A thin steel bellows seals the moving stem of a vacuum interrupter, and arc spatter would pierce it. Design a guard that rides on the stem and covers the bellows' lower end, next to the contacts.

Datum is the stem's shoulder, 53 mm across. From it rises a neck of 48.9 mm, 6 mm high, of which the bellows' end takes the upper 5 mm. The bellows is 62 mm outside.

Closed, the rim of a floating screen with a 95 mm bore lies 22 to 31 mm above datum. The stem rises by 20 mm at 1.6 m/s, or 25 mm in handling; then fixed metal is 56 mm above datum. Up to half of a 185 kV impulse stands between guard and screen; leave 10 mm. The guard carries no current and seals nothing. Vacuum, 800 °C at assembly, 6,000 a year.

With no current to carry, the guard can be thin steel, which keeps the moving mass low and stays stiffer than copper after the furnace. I draw it as a cup from 1 mm 304L, then pierce and trim it. The thickness also fits the 1 mm left on the neck under the bellows.

It is 71 mm outside and 45 mm tall, open at the top. Inside, 3.5 mm stays free all round the bellows. Outside, 12 mm remains to the screen's rim, so half the impulse averages 7.7 kV/mm. The lower corner, which comes level with that rim as the stem opens, is rounded to 5 mm. The cut upper edge lies 14 mm beyond the rim when closed and moves further away on opening.

The hole is 49.1 mm, 0.2 mm over the neck. The floor is brazed on the shoulder, so its joint is nickel plated.

The part in CadQuery (millimetres):

```python
"""Bellows shield."""

import cadquery as cq

BRAZE_GAP = 0.1  # room for the filler
PLAY = 0.2  # at punched and moulded faces
BELLOWS_BORE = 49
NECK_D = BELLOWS_BORE - BRAZE_GAP
SHIELD_T = 1
HOOD_D, HOOD_H, HOOD_R = 71, 45, 5  # bellows shield

bore_r = (NECK_D + PLAY) / 2
hood_r = HOOD_D / 2

result = (
    cq.Workplane("XZ")
    .moveTo(bore_r, 0)
    .lineTo(hood_r - HOOD_R, 0)
    .tangentArcPoint((hood_r, HOOD_R), relative=False)
    .lineTo(hood_r, HOOD_H)
    .lineTo(hood_r - SHIELD_T, HOOD_H)
    .lineTo(hood_r - SHIELD_T, HOOD_R)
    .tangentArcPoint((hood_r - HOOD_R, SHIELD_T), relative=False)
    .lineTo(bore_r, SHIELD_T)
    .close()
    .revolve(360, (0, 0, 0), (0, 1, 0))
)
```
